Lid, floor and wall of a gripper's vacuum chamber have to be tied together at one point on each long wall. This piece does it, from inside the chamber.

Datum: the wall's inner face at the chamber's mid-height, on the piece's centreline.

- The wall is fixed by two M4 screws at x = ±6, z = 0, which reach 9 mm into the chamber.
- Lid and floor lie at z = ±15. Each is fixed by one M5 screw at x = 0, 6 mm in from the wall. These reach 10 mm down from the lid and 8 mm up from the floor.
- Air outlets in the floor begin 23.5 mm from the wall and must stay open.
- At 50 kPa of vacuum the plates squeeze the piece with about 400 N.
- 200 a year.

The screws come from three sides, so one solid block of aluminium 6061 is simpler than a bracket. It is milled from flat bar, 22 x 12 x 30 mm. The 30 mm sets the distance between the plates, so both ends are faced.

A 4.2 mm core runs right through and is tapped M5 for 12 mm from each end, more than either screw reaches. Two M4 threads cross the 12 mm thickness at mid-height. There the M5 threads have already ended, which leaves 1.9 mm of metal between the holes.

The 12 mm depth puts the M5 axis in the middle and keeps the block well clear of the air outlets. The squeeze is small: at mid-height, where the M4 holes leave the least metal, 400 N over about 154 mm² is 2.6 MPa.

CAD program (OpenSCAD, mm):

```openscad
// Side block, centred on the origin: the wall's inner face lies at y = 6.

$fn = 96;

CHAMBER_H = 30;
PAIR = 12;  // between the two M4 screws
BLOCK_L = 22;
POST_THREAD = 12;
POST_INSET = 6;  // from the wall to the middle of the block
CORE = [[3, 2.5], [4, 3.3], [5, 4.2], [6, 5]];
TO_Y = [-90, 0, 0];
eps = 0.01;

module post_threads() {
    cylinder(h = CHAMBER_H + 2 * eps, d = lookup(5, CORE), center = true);
    for (side = [0, 1])
        mirror([0, 0, side])
            translate([0, 0, CHAMBER_H / 2 - POST_THREAD])
                cylinder(h = POST_THREAD + eps, d = 5);
}

module block() {
    difference() {
        cube([BLOCK_L, 2 * POST_INSET, CHAMBER_H], center = true);
        post_threads();
        for (s = [-1, 1])
            translate([s * PAIR / 2, 0, 0])
                rotate(TO_Y)
                    cylinder(h = 2 * POST_INSET + 2 * eps, d = 4, center = true);
    }
}

block();
```
